Design the wheel for a 23 g solar car whose tyres push with only 7 mN, so rolling drag counts more than grip. The plain steel axle is 2 mm thick and runs 15 mm above the floor. Taking the middle of the tread as datum, the axle's end lies 3.5 mm outboard and must be covered, since children handle the car. A pinion turns beside the wheel from 8.9 mm inboard, and the axle can float 0.5 mm either way; the car may be 71 mm wide over both wheels, whose tread middles stand 61 mm apart, so each has 5 mm outboard. Parents push the wheel on by hand. It takes 30 N up at the tread and 15 N inward along the axle, and 400,000 are needed a year.

Hard polypropylene rolls easily on a smooth floor, and it is cheap and tough. The axle's height fixes the diameter at 30 mm.

The wheel is a thin drum, open inboard, with a 1 mm web, six windows and a rib behind each spoke. Its 5 mm hub ends 5 mm inboard, clear of the pinion.

The bore is blind and 8.5 mm deep. The axle's end rests on its floor, so an inward push doesn't rely on the press fit, and the rod end is covered. The mouth tapers from 2.05 to 1.94 mm over 5.5 mm, which guides the axle square into the tight seat.

The mould parts round the middle of the tread. Three rows of blocks on each side step down by 0.15 mm, so the tread draws off without slides. The sprue feeds the hub cap, leaving no gate on the tread.

The part in CadQuery (millimetres):

```python
"""Wheel. The middle of the tread on z = 0, the outer face toward +z."""

from math import cos, radians, sin, tan
import cadquery as cq

DRAFT = 1  # degrees, on moulded walls
ROOT_R = 0.4  # where a moulded wall meets its web
LEAD_IN = 0.3  # chamfer of the bore's mouth
PRESS_BORE = 1.94  # the seat is 0.06 tight on the axle
HUB_MOUTH_D = 2.05  # guides the axle square into that seat
WHEEL_D = 30
WHEEL_W = 8
RIM_BORE = 27.5
WHEEL_DRAFT = 2  # degrees, inside
TREAD_BLOCKS = 80  # in each row
TREAD_ROWS = 3  # on each side of the parting line; each steps down, so that the mould draws off
TREAD_STEP = 0.15
GROOVE_W = 0.5
GROOVE_DEPTH = 0.9 * TREAD_STEP  # its floor runs out just above the next row
WEB_T = 1
HUB_D = 5
HUB_PROUD = 1  # beyond the inner edge of the rim
HUB_DEPTH = 8.5  # of the blind bore
HUB_MOUTH_L = 5.5  # its tapered part
RING_D = 24  # raised ring on the outer face
RING_W = 1.5
RING_H = 0.8
RING_EDGE_R = 0.25
SPOKES = 6
SPOKE_W = 2.2
SPOKE_H = 0.5  # spokes and centre disc stand proud of the outer face
DISC_D = 10.5
WINDOW_D = 20  # outer edge of the windows between the spokes
WINDOW_R = 0.6
CAP_D = 3.5  # mock hub cap
DIMPLE_D = 1  # mock wheel bolts
DIMPLE_CIRCLE = 7.5
RIB_T = 0.7
RIB_H = 3  # behind a spoke
RIB_RIM_H = 5.5  # where it meets the rim
RIB_KNEE_D = 22  # where it starts to rise
HUB_END = WHEEL_W / 2 + HUB_PROUD  # from the middle of the tread
ROW_W = WHEEL_W / 2 / TREAD_ROWS


def around(part, count):
    """Copies of a part, evenly spaced around the axle."""
    shape = part.val()
    return cq.Workplane("XY").polarArray(0, 0, 360, count).eachpoint(lambda loc: shape.moved(loc))


def tread_point(row, z):
    """Radius and z on the crest of a row of blocks."""
    return WHEEL_D / 2 - row * TREAD_STEP - z * tan(radians(DRAFT)), z


def tread_groove(row):
    """A groove across one row, on +x. It widens and falls toward the wheel's face, for draft."""
    start_r, start_z = tread_point(row, row * ROW_W)
    floor = cq.Plane(
        origin=(start_r - GROOVE_DEPTH, 0, start_z),
        xDir=(0, 1, 0),
        normal=(cos(radians(DRAFT)), 0, sin(radians(DRAFT))),
    )
    length = ROW_W + TREAD_STEP
    wide = GROOVE_W / 2
    narrow = wide - length * tan(radians(WHEEL_DRAFT))
    outline = cq.Workplane(floor).polyline([(-narrow, 0), (narrow, 0), (wide, length), (-wide, length)]).close()
    return cq.Solid.extrudeLinear(outline.val(), [], cq.Vector(2 * GROOVE_DEPTH, 0, 0))


face, slope = WHEEL_W / 2, tan(radians(WHEEL_DRAFT))
web, rim_r, hub_r = face - WEB_T, RIM_BORE / 2, HUB_D / 2
crown = [tread_point(row, (row + end) * ROW_W) for row in range(TREAD_ROWS) for end in (0, 1)]
half_pitch = 180 / TREAD_BLOCKS
outer_grooves = [
    tread_groove(row).rotate((0, 0, 0), (0, 0, 1), (row + 1) % 2 * half_pitch) for row in range(TREAD_ROWS)
]
inner_grooves = [
    tread_groove(row).rotate((0, 0, 0), (1, 0, 0), 180).rotate((0, 0, 0), (0, 0, 1), row % 2 * half_pitch)
    for row in range(TREAD_ROWS)
]

rib_top = (RIB_T + RIB_RIM_H * slope) / 2
rib_foot = rib_top - RIB_RIM_H * tan(radians(WHEEL_DRAFT / 2))
rib_section = (
    cq.Workplane("YZ")
    .polyline([(-rib_foot, web - RIB_RIM_H), (rib_foot, web - RIB_RIM_H), (rib_top, web), (-rib_top, web)])
    .close()
    .extrude(rim_r)
)
rib = (
    cq.Workplane("XZ")
    .polyline([
        (hub_r, web),
        (hub_r, web - RIB_H),
        (RIB_KNEE_D / 2, web - RIB_H),
        (rim_r, web - RIB_RIM_H),
        (rim_r, web),
    ])
    .close()
    .extrude(RIB_T, both=True)
    .intersect(rib_section)
)

# Hub, web and stepped drum, open inboard
outline = [
    (0, -HUB_END),
    (hub_r, -HUB_END),
    (hub_r + (web + HUB_END) * slope, web),
    (rim_r - (web + face) * slope, web),
    (rim_r, -face),
    *[(r, -z) for r, z in crown[:0:-1]],
    *crown,
    (0, face),
]
section = (
    cq.Sketch()
    .polygon([*outline, outline[0]])
    .vertices(cq.selectors.BoxSelector((0, web - 0.01, -1), (rim_r, web + 0.01, 1)))
    .fillet(ROOT_R)
)
wheel = cq.Workplane("XZ").placeSketch(section).revolve(360, (0, 0, 0), (0, 1, 0))

# Outer face: centre disc with mock bolts, spokes, ring and hub cap
outer_face = cq.Workplane("XY", origin=(0, 0, face))
disc = (
    outer_face.circle(DISC_D / 2)
    .polarArray(DIMPLE_CIRCLE / 2, 180 / SPOKES, 360, SPOKES)
    .circle(DIMPLE_D / 2)
    .extrude(SPOKE_H)
)
spoke = cq.Workplane("XY", origin=(0, 0, face)).box(
    (RING_D - RING_W) / 2, SPOKE_W, SPOKE_H, centered=(False, True, False)
)
ring = (
    cq.Workplane("XY", origin=(0, 0, face))
    .circle(RING_D / 2)
    .circle(RING_D / 2 - RING_W)
    .extrude(RING_H)
    .faces(">Z")
    .edges()
    .fillet(RING_EDGE_R)
)
cap = (
    cq.Workplane("XY", origin=(0, 0, face))
    .circle(CAP_D / 2)
    .extrude(RING_H)
    .faces(">Z")
    .edges()
    .fillet(RING_EDGE_R)
)
wheel = wheel.union(disc.union(around(spoke, SPOKES))).union(ring).union(cap)

# Windows between the spokes
window_bar = cq.Workplane("XY", origin=(0, 0, web)).box(WINDOW_D, SPOKE_W, WEB_T, centered=(False, True, False))
windows = (
    cq.Workplane("XY", origin=(0, 0, web))
    .circle(WINDOW_D / 2)
    .circle(DISC_D / 2)
    .extrude(WEB_T)
    .cut(around(window_bar, SPOKES))
    .edges("|Z")
    .fillet(WINDOW_R)
)
wheel = wheel.cut(windows)

# A rib behind each spoke, rising to the rim
wheel = wheel.union(around(rib, SPOKES))

# Blind bore: a tapered mouth guides the axle into the seat
bore = (
    cq.Workplane("XZ")
    .polyline([
        (0, -HUB_END),
        (HUB_MOUTH_D / 2, -HUB_END),
        (PRESS_BORE / 2, HUB_MOUTH_L - HUB_END),
        (PRESS_BORE / 2, HUB_DEPTH - HUB_END),
        (0, HUB_DEPTH - HUB_END),
    ])
    .close()
    .revolve(360, (0, 0, 0), (0, 1, 0))
)
wheel = wheel.cut(bore).faces("<Z").edges(cq.selectors.RadiusNthSelector(0)).chamfer(LEAD_IN)

# Tread: neighbouring rows of blocks lie half a pitch apart
grooves = cq.Workplane(obj=cq.Compound.makeCompound(outer_grooves + inner_grooves))
result = wheel.cut(around(grooves, TREAD_BLOCKS))
```
